Please design the cross frame that closes the drone's equipment bay and holds the rear of its removable wing.

Sizes are from the body's middle and the belly's lowest point. The frame bonds inside a shell about 128 mm wide and 141 mm high. Four 6 mm tubes run through its corners, at about (±61, 125) and (±57, 11.5). Two 6 mm wing pegs with 2 mm tips slide in from the front at (±25, 131); the fitter can't see them and may be 3 mm off. A 3 mm equipment deck ends here at height 47 and needs locating. Three tail leads pass on the right and must not wander: two flat servo leads, 3.6 × 1.2 mm, and a 2.5 mm antenna cable.

At 25 m/s the wing twists with about 5.7 N m. Over the 188 mm to its bolts that is 30 N, shared by both pegs. Six a year.

The load is small: 15 N per peg bears with about 1.3 MPa on the 2 mm of plywood that a countersink leaves. So the frame is a laser-cut 3 mm plywood plate, light and easy to bond. Its outline, slots and windows come from one cut; the peg holes are drilled.

The peg holes are 6.2 mm, which lets the pegs slide without much play. Each is countersunk to 8.3 mm on the front. A 2 mm tip then still finds its hole from 3 mm aside.

Notches in the edge seat the four tubes. Two slots at ±42 mm take the deck's tabs and set its height during bonding.

Two windows, 100 × 60 and 76 × 26 mm, take out weight and let leads through. Almost 10 mm of wood stays between the upper window and the peg holes. Beside that window are three 4.5 mm keyholes with 2.2 mm mouths. The antenna cable is pressed in and stays there. The servo leads wouldn't if they were left flat: at 1.2 mm thick they slip back out through the mouths. So where they pass the frame, the three cores of each are bunched in a triangle, 2.6 mm across, and wrapped with one layer of 0.15 mm tape before they are pressed in. That makes 2.9 mm, and 2.5 mm the narrowest way, as thick as the antenna cable. The program notes the wrapping at the keyholes.

CAD program (CadQuery, mm):

```python
"""Rear bulkhead. Takes the wing's two pegs

The plate lies flat: x runs to the right, y up from the belly's lowest point, z to the rear from the front face.
The body's curves, from which its outline is taken, have y forward from the wing's leading edge and z up.
"""

import math
import cadquery as cq

GLUE, FILLED = 0.05, 0.15  # bond lines: plain, and with filler against a formed face that is curved both ways
PLY = 3  # ribs, bulkheads and trays
SIDES = (1, -1)  # right, left
BODY = [(327, 23, 105, 151, 22, 22), (300, 35, 91, 164, 30, 30), (260, 47, 70, 176, 33, 33), (200, 58, 43, 187, 30, 32),
        (150, 63, 28, 190, 24, 29), (100, 66, 22, 189, 20, 27), (0, 68, 16, 187, 18, 24), (-150, 68, 7, 168, 18, 18),
        (-250, 66, 2, 146, 18, 16), (-290, 64, 1, 143, 18, 16), (-380, 56, 6, 130, 17, 16), (-500, 43, 17, 118, 15, 15),
        (-620, 30, 27, 115, 13, 14), (-720, 19, 35, 113, 10, 15), (-790, 8.7, 40, 107, 6, 7.5), (-823, 6.2, 42, 104, 5, 5)]
SHELL, DRAFT = 1.2, 1.5
TUBE_D = 6
REAR_Y = -262
DECK_Z = 47
TAB = 12
DECK_TABS = 42
CLIPS = (54, (76, 88, 100))  # keyholes for rudder, elevator and antenna leads: x, heights
WING_Z = 166
INCIDENCE = 4
BOLT_Y = -72
SADDLE, SADDLE_TOP = (168, 24, 10), -9.9
PEG_X = 25
PEG_Z = 131
PEG_D = 6
PEG_SINK = 8.3
WING = cq.Location((0, 0, WING_Z), (1, 0, 0), INCIDENCE)


def tan(degrees):
    return math.tan(math.radians(degrees))


def between(rows, at):
    """The row at this station, on curves that pass through the given rows and never overshoot them."""
    rows = sorted(rows)
    rates = [[(v - u) / (b[0] - a[0]) for u, v in zip(a, b)] for a, b in zip(rows, rows[1:])]
    slopes = [rates[0], *([2 * p * q / (p + q) if p * q > 0 else 0 for p, q in zip(a, b)] for a, b in zip(rates, rates[1:])), rates[-1]]
    k = max(i for i, r in enumerate(rows) if r[0] <= at)
    h = rows[k + 1][0] - rows[k][0]
    t = (at - rows[k][0]) / h
    return [(1 + 2 * t) * (1 - t) ** 2 * a + t * (1 - t) ** 2 * h * p + t * t * (3 - 2 * t) * b + t * t * (t - 1) * h * q
            for a, b, p, q in zip(rows[k], rows[k + 1], slopes[k], slopes[k + 1])][1:]


def body_row(y, inset=0.0):
    """Half width, belly, deck and corner radii of the fuselage at y, this far inside its outer face."""
    row, ahead, behind = (between(BODY, y + d) for d in (0, 1, -1))
    w, z0, z1 = (v + way * inset * math.hypot(1, (a - b) / 2) for v, a, b, way in zip(row, ahead, behind, (-1, 1, -1)))
    return w, z0, z1, min(row[3] - inset, w - 0.5), min(row[4] - inset, w - 0.5)


def body_corners(y, inset):
    """Centre and radius of the lower and the upper corner, and which way each lies from its flat."""
    w, z0, z1, r0, r1 = body_row(y, inset)
    return [(w - r, z + way * ((w - r) * tan(DRAFT) + r * math.hypot(1, tan(DRAFT))), r, way) for z, r, way in ((z0, r0, 1), (z1, r1, -1))]


def body_section(y, inset=0.0):
    """The right half of the fuselage's section, as a plate: a flat side, round corners, belly and deck with draft."""
    belly, deck = body_row(y, inset)[1:3]
    low, high = ([(x + r * math.sin(a), z - way * r * math.cos(a)) for a in map(math.radians, (DRAFT, 45, 90))]
                 for x, z, r, way in body_corners(y, inset))
    return (
        cq.Workplane("XY")
        .moveTo(0, belly)
        .lineTo(*low[0])
        .threePointArc(low[1], low[2])
        .lineTo(*high[2])
        .threePointArc(high[1], high[0])
        .lineTo(0, deck)
        .close()
        .extrude(PLY)
    )


SADDLE_AT = WING * cq.Location((0, BOLT_Y - 0.9, SADDLE_TOP - SADDLE[2]))


def longeron_points(upper):
    """The corners of the right longeron's centre line ahead of and behind the bulkhead. It lies against the shell."""
    inset = SHELL + TUBE_D / 2 + FILLED
    if not upper:
        corners = {y: body_corners(y, inset)[0] for y in (-250, -310)}
        return [(x + r * math.sqrt(0.5), y, z - r * math.sqrt(0.5)) for y, (x, z, r, _) in corners.items()]
    _, under_y, under_z = (SADDLE_AT * cq.Location((0, 0, -TUBE_D / 2 - GLUE))).toTuple()[0]
    heights = {y: under_z + (y - under_y) * tan(INCIDENCE) for y in (-150, -280)}
    corners = {y: body_corners(y, inset)[1] for y in heights}
    return [(x + math.sqrt(r * r - max(heights[y] - z, 0) ** 2), y, heights[y]) for y, (x, z, r, _) in corners.items()]


def longeron_at(y, upper):
    """Where the right longeron's centre line, straight here, crosses this station: x, z."""
    a, b = longeron_points(upper)
    t = (y - a[1]) / (b[1] - a[1])
    return a[0] + t * (b[0] - a[0]), a[2] + t * (b[2] - a[2])


def rounded_plate(w, h, r, centered=True):
    return cq.Workplane("XY").box(w, h, PLY, centered=(centered, True, False)).edges("|Z").fillet(r)


def bulkhead_blank(y):
    """What fits the shell between y and the plate's front face, with a seat for each longeron."""
    half = body_section(y, SHELL + GLUE).intersect(body_section(y + PLY, SHELL + GLUE))
    r = TUBE_D / 2 + 0.1
    for upper in (True, False):
        (ax, az), (bx, bz) = (longeron_at(face, upper) for face in (y, y + PLY))
        if upper:
            seat = rounded_plate(40, 2 * r + abs(az - bz), r - 0.05, centered=False).translate((min(ax, bx) - r, (az + bz) / 2, 0))
        else:
            seat = rounded_plate(40, 40, r, centered=False).translate((min(ax, bx) - r, max(az, bz) + r - 20, 0))
        half = half.cut(seat)
    return half.mirror("YZ", union=True)


def tab_slots(x, z):
    return (
        cq.Workplane("XY")
        .pushPoints([(side * x, z + PLY / 2) for side in SIDES])
        .rect(TAB + 0.2, PLY + 0.2)
        .extrude(PLY)
    )


PEG_HOLE = PEG_D + 0.2

plate = bulkhead_blank(REAR_Y)
for z, w, h in ((88, 100, 60), (25, 76, 26)):
    plate = plate.cut(rounded_plate(w, h, 10).translate((0, z, 0)))
plate = plate.cut(tab_slots(DECK_TABS, DECK_Z))

# Keyholes beside the bulkhead's window, into which the tail's leads are pressed.
# The flat servo leads are first bunched and taped to 2.9 here: at 1.2 thick they would slip out through the mouths
clip_x, clip_heights = CLIPS
eyes = cq.Workplane("XY").pushPoints([(clip_x, z) for z in clip_heights]).circle(2.25).extrude(PLY)
mouths = cq.Workplane("XY").pushPoints([(clip_x - 4, z) for z in clip_heights]).rect(8, 2.2).extrude(PLY)
plate = plate.cut(eyes).cut(mouths)

# The pegs' holes are countersunk from the front face
result = (
    plate.copyWorkplane(cq.Workplane("YX"))
    .pushPoints([(PEG_Z, side * PEG_X) for side in SIDES])
    .cskHole(PEG_HOLE, PEG_SINK, 90)
)
```
